Design the cooler for six thyristor modules in a fan-cooled wall cabinet.

- Datum: middle of the upright mounting face; x right, y up.
- Modules: insulated bases 93 x 20, upright, at x = ±18, ±54 and ±90. Each has two M5 screws at y = ±40, which reach 8.5 into the cooler.
- Heat: two modules conduct at a time, at 63 and 73 A, and each loses about 1 V. The cooler may rise 45 K above its air.
- Air: some 37 m³/h, upward behind the face.
- Also on the face, all M4: six standoffs at x = 0 and ±72, y = ±44; two thermistors at x = ±36, y = 30.
- Sides: two steel brackets, 210 apart, carry it by M4 screws at y = ±25, 5 behind the face.
- Top: an air guide lies on the upper end at y = 54.5, with M4 screws at x = ±63, 5 behind the face.
- Room: 60 behind the face, and down to y = -60.
- Rooms up to 40 °C; 3,000 a year.

The heat is (63 + 73) A x 1 V = 136 W. A 6063 extrusion gives the base and fins in one piece, with no joint for the heat to cross. It is sawn to 109, and the face is skimmed flat for the modules.

- **Fins:** 24 at 9 pitch, 45 high, tapering from 3 to 2. They end 5 short of the room's back.
- **Holes:** every screw in the face lies at a multiple of 9 from the middle. With an even number of fins, those places fall between fins, so the holes can go right through without cutting one.
- **Pins:** seven slits, 3 wide and 40 deep, part each fin into eight pins 11 long. The air meets a fresh edge at each pin, where it takes up heat best. The pins' end faces give back about four fifths of the side area that the slits remove.
- **Area:** the pins' sides have 24 x 8 x 2 x 11 x 40 = 0.17 m². They need 136/(0.17 x 45) = 18 W/m²K, to be tested.
- **Base:** 10 thick, which holds the 8.5 of M5 screw and the M4 threads in its edges.

The part in build123d (millimetres):

```python
"""Heat sink."""

from build123d import *

M4 = 4
M5 = 5
SINK_BASE = 10
FINS, FIN_PITCH, FIN_H, FIN_ROOT, FIN_TIP = 24, 9, 45, 3, 2
FIN_ROOT_R, FIN_TIP_R = 2, 0.8
PIN_ROWS, PIN_L, CROSS_CUT = 8, 11, 3
CROSS_CUT_DEPTH = 40
SINK_W = (FINS - 1) * FIN_PITCH + FIN_ROOT
SINK_L = PIN_ROWS * (PIN_L + CROSS_CUT) - CROSS_CUT
SINK_SCREW_PITCH, SINK_SCREW_DEPTH = 50, 14
THREAD_MOUTH = 0.2  # chamfer
SENSOR_X, SENSOR_UP = 36, 30
GUIDE_SCREW_X = 63
MODULE_HOLES = 80
MODULES, MODULE_PITCH = 6, 36  # output switches on the left, input switches on the right
MODULE_XS = [(k - (MODULES - 1) / 2) * MODULE_PITCH for k in range(MODULES)]
STANDOFF_PITCH = (2 * MODULE_PITCH, 88)
STANDOFFS = [(k * row * STANDOFF_PITCH[0], row * STANDOFF_PITCH[1] / 2) for row in (-1, 1) for k in (-1, 0, 1)]
ON_FLOOR = (Align.CENTER, Align.CENTER, Align.MIN)
SIDES = (-1, 1)


def sink_section():
    with BuildSketch(Plane.XZ) as section:
        Rectangle(SINK_W, SINK_BASE, align=(Align.CENTER, Align.MAX))
        with Locations((0, -SINK_BASE)), GridLocations(FIN_PITCH, 0, FINS, 1):
            Polygon((-FIN_ROOT / 2, 0), (-FIN_TIP / 2, -FIN_H), (FIN_TIP / 2, -FIN_H), (FIN_ROOT / 2, 0), align=None)
        fillet(section.vertices().group_by(Axis.Y)[1].sort_by(Axis.X)[1:-1], FIN_ROOT_R)
        fillet(section.vertices().group_by(Axis.Y)[0], FIN_TIP_R)
    return section.sketch


CROSS_CUTS = [(k - PIN_ROWS / 2) * (PIN_L + CROSS_CUT) for k in range(1, PIN_ROWS)]
SINK_THREADS = {M5: [(x, s * MODULE_HOLES / 2) for s in SIDES for x in MODULE_XS[::s]],  # M5 at 80 for 20 mm modules
                M4: [*STANDOFFS, *[(s * SENSOR_X, SENSOR_UP) for s in SIDES]]}
SINK_EDGE_THREADS = [*[((s * SINK_W / 2, t * SINK_SCREW_PITCH / 2, -SINK_BASE / 2), (s, 0, 0)) for s in SIDES for t in SIDES],
                     *[((s * GUIDE_SCREW_X, SINK_L / 2, -SINK_BASE / 2), (0, 1, 0)) for s in SIDES]]

with BuildPart() as sink:
    extrude(sink_section(), amount=SINK_L / 2, both=True)
    with Locations(*[(0, y, -SINK_BASE - FIN_H) for y in CROSS_CUTS]):
        Box(SINK_W, CROSS_CUT, CROSS_CUT_DEPTH, align=ON_FLOOR, mode=Mode.SUBTRACT)
    for d, places in SINK_THREADS.items():
        with Locations(*places):
            CounterSinkHole(d / 2, d / 2 + THREAD_MOUTH, SINK_BASE + FIN_ROOT_R, 90)
    with Locations(*[Plane(mouth, z_dir=way) for mouth, way in SINK_EDGE_THREADS]):
        CounterSinkHole(M4 / 2, M4 / 2 + THREAD_MOUTH, SINK_SCREW_DEPTH, 90)

result = sink.part
```
